A drone's plastic tank rests on load cells and must be held down if the drone bounces. One part under each side beam does this.

Datum: beam's underside at the middle screw. x points away from the tank.

- Beam: from x = −15 to 10. M4 threads at y = −40, 0 and 40; 5 mm pins at y = ±20 stand down 3.5 mm.
- Tank: wall at x = −25, with a groove along y whose root is at x = −47. The groove's level ledge is 6 mm below the beam. Its roof is 5 mm above the beam's underside at the root and rises outward. Its rim is rounded by 6 mm.
- The tank strays by up to 5 mm sideways. In normal use nothing may touch it, or the weight reads wrong.
- Upward load: 780 N on each part, from a full tank at 3 g.
- Fitted from below, with the tank in place.
- 200 a year.

In normal use the part must hang clear, and in a bounce it must catch 780 N. A flat plate under the beam does both. At 4 mm thick it leaves 2 mm over the ledge. It reaches to x = −40, 15 mm past the tank's wall and 7 mm short of the groove's root, so it still overlaps by 10 mm with the tank 5 mm away. The rounded rim takes 6 mm of that, and 4 mm bear on the level ledge.

The worst load is at the tip, 25 mm from the beam's edge. Over a 100 mm length, 780 × 25 / (100 × 4² / 6) = 73 MPa; 5052-H32 yields at 193. The plate pries on the beam's edge, so the three screws, 15 mm behind it, share 780 × 25 / 15 = 1,300 N.

Holes of 5.4 mm slip over the 5 mm pins, which place the plate while the screws go in.

It is cut by laser, with 5 mm corners, and tumbled so that no edge cuts the plastic. Anodising all over protects it from spray.

The part in build123d (millimetres):

```python
"""Tank keeper. Its origin lies on its own underside at the middle screw, 4 mm below the beam's underside; the tank is at -x."""

from build123d import *

DOWEL_D = 5
KEEPER_L = 100
KEEPER_T = 4
KEEPER_REACH = 40
KEEPER_EDGE = 8
KEEPER_BOLTS = (-40, 0, 40)
KEEPER_PINS = (-20, 20)
KEEPER_PIN_PLAY = 0.4
CLEAR = {3: 3.4, 4: 4.5, 5: 5.5, 6: 6.6, 8: 9}
Z = Vector(0, 0, 1)
ADD = Mode.ADD
CUT = Mode.SUBTRACT


def profile(plane, points):
    with BuildSketch(plane) as sketch:
        Polygon(*[p[:2] for p in points], align=None)
        for p in points:
            if len(p) > 2 and p[2]:
                fillet(sketch.vertices().sort_by_distance((*p[:2], 0))[0], p[2])
    return sketch.sketch


def rectangle(u0, u1, v0, v1, r=0):
    return [(u0, v0, r), (u1, v0, r), (u1, v1, r), (u0, v1, r)]


def along_z(points, z0, z1, mode=ADD, at=Plane.XY):
    extrude(profile(at.offset(z0), points), z1 - z0, dir=at.z_dir, mode=mode)


def block(x0, x1, y0, y1, z0, z1, r=0, mode=ADD):
    along_z(rectangle(x0, x1, y0, y1, r), z0, z1, mode)


def boss(points, way, d, length, mode=ADD):
    with Locations(*[Plane(p, z_dir=way) for p in points]):
        Cylinder(d / 2, length, align=(Align.CENTER, Align.CENTER, Align.MIN), mode=mode)


def drill(points, way, d, depth):
    boss(points, way, d, depth, CUT)


with BuildPart() as part:
    block(-KEEPER_REACH, KEEPER_EDGE, -KEEPER_L / 2, KEEPER_L / 2, 0, KEEPER_T, 5)
    drill([(0, y, 0) for y in KEEPER_BOLTS], Z, CLEAR[4], KEEPER_T)
    drill([(0, y, 0) for y in KEEPER_PINS], Z, DOWEL_D + KEEPER_PIN_PLAY, KEEPER_T)

result = part.part
```
